Two equal cranks, each of 18 mm arm, must move together: one on an actuator, one on a flap. Design the rod that couples them.

From the actuator's axis, the flap's axis is 103 mm aft and 13.5 mm higher. Both cranks point straight up at mid travel and swing up to 49° each way, the stops included. Each carries a stainless pin of 6 mm, with 5.8 mm free between the crank's face and a retaining clip. A cover passes 8 mm above the flap's pin at mid travel.

The drive slips at 9 N m; take that as the torque that the rod has to pass on, in push or pull. Motion is slow, 14° a second. The joints run in seawater without grease or seals, for months at a time. Two rods a year.

The rod's centres must equal the distance between the axes, √(103² + 13.5²) = 103.9 mm, or the two cranks won't stay parallel.

The load peaks at the end of travel. The line between the axes slopes 7.5°, so at 49° the crank's lever shrinks to 18 × sin 33.5° = 9.9 mm, and 9 N m becomes 905 N.

Phosphor bronze runs on stainless pins in seawater without separate bushes. A flat bar 5 × 12 mm with round ends is enough: beside the eye 29.5 mm² remain, giving 31 MPa, and each pin presses with 30 MPa. It stays far from buckling. The 5 mm thickness leaves 0.8 mm of end play under the clip, and the 6 mm end radius clears the cover by 2 mm.

The outline is laser-cut. The eyes are drilled and reamed to 6.1 mm afterwards, since a bearing needs a better bore than a laser leaves.

The part in OpenSCAD (millimetres):

```openscad
// Flap link.

$fn = 96;

DECK_Z = 370;
FLAP_X = 1670;
FLAP_Z = 340;
CRANK_PIN_D = 6;
LINK_T = 5;
LINK_W = 12;
FLAP_DRIVE_X = 1567;
MOUNT_T = 3;
CASE_Y = [-19, 40.5];
eps = 0.5;

MOUNT_Z = DECK_Z - MOUNT_T;
FLAP_DRIVE_Z = MOUNT_Z - CASE_Y[1];
LINK_RUN = norm([FLAP_X - FLAP_DRIVE_X, FLAP_Z - FLAP_DRIVE_Z]);
LINK_HOLES = [0, LINK_RUN];
LINK_HOLE_D = CRANK_PIN_D + 0.1;

module link_plan() {
    hull()
        for (x = LINK_HOLES)
            translate([x, 0]) circle(d = LINK_W);
}

module link() {
    difference() {
        linear_extrude(LINK_T) link_plan();
        for (x = LINK_HOLES)
            translate([x, 0, -eps]) cylinder(d = LINK_HOLE_D, h = LINK_T + 2 * eps);
    }
}

link();
```
